Two leg actuators hang a small humanoid's legs from its chest. This part joins them to the chest from the front and carries the battery. Datum: midway between the leg axes; x sideways, y rearward, z up.

- Leg actuators: axes along y at x ±32, z 0; front faces at y −18.5. Screw pilots at z 20, 7.2 either side of the axis, and at z 27.2 above it. A Ø20 disc turns in front of each. Stall torque 1.67 N m.
- Deck: underside at z 86.5, M2 screws from above at x ±46, y −12.
- Shoulder brackets: tapped M2, against this part's rear, at x ±28 and ±34, z 82.5.
- Front cover: inner sides at x ±51.3, M2 screws at y −25.5, z 44 and 82.
- Battery strap: M2 screws from the front at x ±14.5, z 85 and x 0, z 24.
- Battery lead: grommet for a 13.6 × 9.6 hole at x 14, z 23.
- 2,000 a year.

Most of these neighbours are screwed on from outside with no room for nuts, so the part has to hold M2 threads itself. That sets the sheet at 2 mm, five turns of thread. It is 5052-H32, laser-cut, folded and coated.

The plate lies flat on the actuators' faces. Side flanges fold forward to meet the cover at x ±51.3, and two tabs fold back under the deck. The strap's upper screws sit at z 85, so a tongue rises to z 88 between the tabs.

Below, the outline narrows to the pelvis and is cut away round each leg axis, about 11 mm from it, to clear the 10 mm radius of the disc. Three screws then hold each actuator. If this face took a stalled actuator alone, the worst screw would bear 1.67 N m × 7.6 / 138 mm² = 92 N, or 23 MPa on the hole's edge. The shoulder brackets' holes are 2.6 mm, to take up their bends.

The part in build123d (millimetres):

```python
"""Front plate."""

import math
from build123d import *

PLATE = 2  # torso plates and ties, which are tapped M2
SHEET = 1.5  # brackets, deck and feet
SKIN = 1.2  # covers, head and hands
RELIEF = 1.6  # slot beside a bend that ends inside a wall
M2 = 2
M2_CLEAR = 2.3
M2_LOOSE = 2.6
SCREW_EDGE = 4
CASE_FACE = 18.5  # from the middle to each screwing face
CASE_ROW, CASE_PITCH = 20, 7.2
DRIVEN_HOLES = [(CASE_ROW, -CASE_PITCH), (CASE_ROW, CASE_PITCH), (CASE_ROW + CASE_PITCH, 0)]
TAIL_HOLES = [(CASE_ROW + CASE_PITCH, y) for y in (-CASE_PITCH, CASE_PITCH)]
NECK_HOLES = [(CASE_ROW - CASE_PITCH, y) for y in (-CASE_PITCH, CASE_PITCH)]
IDLER_HOLES = NECK_HOLES + TAIL_HOLES
HIP_X = 32
SIDE_X, DECK_Z, WAIST_Z = 52.5, 88, 35
DECK_SCREW = (46, 12)
COVER_SCREW_Y, COVER_SCREW_Z = 25.5, (44, 82)
PELVIS_Z, PELVIS_HALF, HIP_SLOT, HIP_SLOT_Z, HORN_ROOM, PRONG = -7, 18.5, 6, (12.5, 21), (9.5, 6.5), (42.5, 7.5)
PELVIS_HOLE, BELLY_HOLE_Z = (10, -1.5), 19.5
LEAD_WINDOW = (12, 8, 2)  # a grommet's opening and its corners; an XT30 plug passes
PACK_LEAD_AT, REAR_LEAD_Z, NECK_LEAD_Z = (14, 23), 21, 66.5
GRIP_BORE, ARM_LEAD_AT, GRIP_SLIT, GRIP_EAR = 3, (37, 53), 3, (16, 43.5)  # an arm's grommet, its y and z, and the ear round it
CLIP_AT = (7, 2)
GROMMET_WALL = 0.8
PLUG_WINDOW_AT, PLUG_WINDOW = (21, 62), (14, 20)
TIE_SCREW_X, TIE_SCREW_Z = (28, 34), 82.5
STRAP_TOP_HALF = 22
STRAP_SCREW = (14.5, 85)
STRAP_LOW_SCREW_Z = 24
BOARD_Z = 56
BOARD_HOLES = [(x, y) for x in (-41, 41) for y in (-24, 22)]
NECK_SPACER = 6
MICRO_EAR_T = 2.5
EAR_NOTCH = (8, 4)
EAR_Z = DECK_Z - SHEET - NECK_SPACER - MICRO_EAR_T


def tan(angle):
    return math.tan(math.radians(angle))


class Outline(BaseSketchObject):
    """A closed outline through corners (x, y), or (x, y, radius) where they are rounded."""

    def __init__(self, *corners, mode=Mode.ADD):
        if sum(a[0] * b[1] - b[0] * a[1] for a, b in zip(corners, corners[1:] + corners[:1])) < 0:
            corners = corners[::-1]
        face = Face(Wire.make_polygon([c[:2] for c in corners]))
        for x, y, radius in (c for c in corners if len(c) == 3):
            face = face.fillet_2d(radius, [face.vertices().sort_by_distance((x, y, 0))[0]])
        super().__init__(face, 0, None, mode)


def setback(angle, t):
    """From a bend's sharp corner to where its radius begins, on the outside of the bend or, if the angle is negative, the inside."""
    return (2 * t if angle > 0 else t) * tan(abs(angle) / 2)


def fold(wall, at, heading, span, angle, t):
    """Adds a bend to the wall that stands on the plane `wall`. The sharp corner passes through `at`; the wall runs into it along `heading`.
    Gives the flange's plane: origin on the corner, x along the bend (as `span`), y away from it."""
    corner = wall.location * Pos(*at) * Rot(0, 0, heading - 90)
    start = corner * Pos(0, -setback(angle, t), 0)
    section = Face(Wire.make_polygon([(span[0], 0, 0), (span[1], 0, 0), (span[1], 0, t), (span[0], 0, t)]))
    axis = Axis((0, 0, 2 * t), (1, 0, 0)) if angle > 0 else Axis((0, 0, -t), (-1, 0, 0))
    add(Solid.revolve(section, abs(angle), axis).moved(start))
    return Plane(corner * Rot(angle, 0, 0))


def either(half):
    return -half, half


PLATE_BEND, BEND, THIN_BEND = (setback(90, t) for t in (PLATE, SHEET, SKIN))
PLATE_Y = -CASE_FACE - PLATE
PLATE_PLANE = Plane((0, PLATE_Y, 0), (-1, 0, 0), (0, 1, 0))
STANDOFFS = [(x, BOARD_Z + y) for x, y in BOARD_HOLES]
CLIP_SCREWS = [(x, CLIP_AT[1]) for x in either(CLIP_AT[0])]
STRAP_SCREWS = [(x, STRAP_SCREW[1]) for x in either(STRAP_SCREW[0])] + [(0, STRAP_LOW_SCREW_Z)]
FRONT_WINDOWS = [PACK_LEAD_AT]  # seen from outside
REAR_WINDOWS = [(0, REAR_LEAD_Z), (0, NECK_LEAD_Z)]


def opening(window, more, mode=Mode.ADD):
    """A grommet's opening, grown by `more` all round."""
    long, wide, corner = window
    return RectangleRounded(long + 2 * more, wide + 2 * more, corner + more, mode=mode)


rear = False

flange_x, top = SIDE_X - SKIN, DECK_Z - SHEET
edge, inner = flange_x - PLATE_BEND, top - PLATE_BEND
low, high = WAIST_Z + RELIEF, inner - PLATE
tab_screw, cover_screw = -PLATE_Y - DECK_SCREW[1], COVER_SCREW_Y + PLATE_Y
tab_from, tab_to, tab_long = DECK_SCREW[0] - 7, SIDE_X - BEND, tab_screw + SCREW_EDGE
with BuildPart() as plate:
    with BuildSketch(PLATE_PLANE):
        (left, right), (mouth, end) = (HIP_X + x for x in either(HIP_SLOT / 2)), HIP_SLOT_Z
        hip_slot = [(HIP_X - HORN_ROOM[0], HORN_ROOM[1], 2), (left, mouth, 1), (left, end, 0.8), (right, end, 0.8), (right, mouth, 1)]
        pelvis = [(0, PELVIS_Z), (PELVIS_HALF, PELVIS_Z, 1), *hip_slot, (right + mouth - PRONG[1], PRONG[1], 1), (*PRONG, 1)]
        waist = [(flange_x - 0.3, WAIST_Z - 0.4, 0.6), (edge - 1, WAIST_Z - 0.4, 0.6), (edge - 1, low, 0.6), (edge, low)]
        crest = [(edge, inner), (tab_from - RELIEF, inner), (tab_from - RELIEF, top, 0.6)]
        notch_x, notch_z = EAR_NOTCH[0], EAR_Z - EAR_NOTCH[1]
        tongue = [(STRAP_TOP_HALF, top, 0.4), (STRAP_TOP_HALF, DECK_Z, 0.6), (0, DECK_Z)]
        neck = [(notch_x, top, 1), (notch_x, notch_z, 1), (0, notch_z)] if rear else tongue
        Outline(*pelvis, *waist, *crest, *neck)
        hip = DRIVEN_HOLES + IDLER_HOLES if not rear else IDLER_HOLES
        with Locations(PELVIS_HOLE, *[(HIP_X + y, x) for x, y in hip]):
            Circle(M2_CLEAR / 2, mode=Mode.SUBTRACT)
        with Locations(*[(x, TIE_SCREW_Z) for x in TIE_SCREW_X]):
            Circle(M2_LOOSE / 2, mode=Mode.SUBTRACT)
        if rear:
            with Locations(PLUG_WINDOW_AT):
                RectangleRounded(*PLUG_WINDOW, 3, mode=Mode.SUBTRACT)
    extrude(amount=PLATE)
    flange = fold(PLATE_PLANE, (flange_x - PLATE, 0), 0, (-high, -low), -90, PLATE)
    with BuildSketch(flange):
        end = cover_screw + SCREW_EDGE
        grip, (wide, tip) = (-ARM_LEAD_AT[1], ARM_LEAD_AT[0] + PLATE_Y), GRIP_EAR
        below, above = grip[0] + wide / 2, grip[0] - wide / 2
        ear = [(below, end, 1.5), (below, tip + PLATE_Y, 3), (above, tip + PLATE_Y, 3), (above, end, 1.5)] if rear else []
        Outline((-low, PLATE), (-low, end, 1.5), *ear, (1 - top, end, 1.5), (1 - top, PLATE, 1))
        if rear:
            with Locations(grip):
                Circle(GRIP_BORE / 2 + GROMMET_WALL, mode=Mode.SUBTRACT)
                Rectangle(GRIP_SLIT, wide, align=(Align.CENTER, Align.MIN), mode=Mode.SUBTRACT)
        with Locations(*[(-z, cover_screw) for z in COVER_SCREW_Z]):
            Circle(M2 / 2, mode=Mode.SUBTRACT)
    extrude(amount=PLATE)
    tab = fold(PLATE_PLANE, (0, top), 90, (tab_from, edge), 90, PLATE)
    with BuildSketch(tab):
        Outline((tab_from, PLATE_BEND), (edge, PLATE_BEND), (tab_to, PLATE_BEND + tab_to - edge), (tab_to, tab_long, 1), (tab_from, tab_long, 1))
        with Locations((DECK_SCREW[0], tab_screw)):
            Circle(M2 / 2, mode=Mode.SUBTRACT)
    extrude(amount=PLATE)
    mirror(about=Plane.YZ)
    with BuildSketch(PLATE_PLANE):
        with Locations(*(STANDOFFS + CLIP_SCREWS if rear else STRAP_SCREWS)):
            Circle(M2 / 2)
        if not rear:
            with Locations((0, BELLY_HOLE_Z)):
                Circle(M2_CLEAR / 2)
        with Locations(*[(-x, z) for x, z in (REAR_WINDOWS if rear else FRONT_WINDOWS)]):
            opening(LEAD_WINDOW, GROMMET_WALL)
    extrude(amount=PLATE, mode=Mode.SUBTRACT)

result = plate.part
```
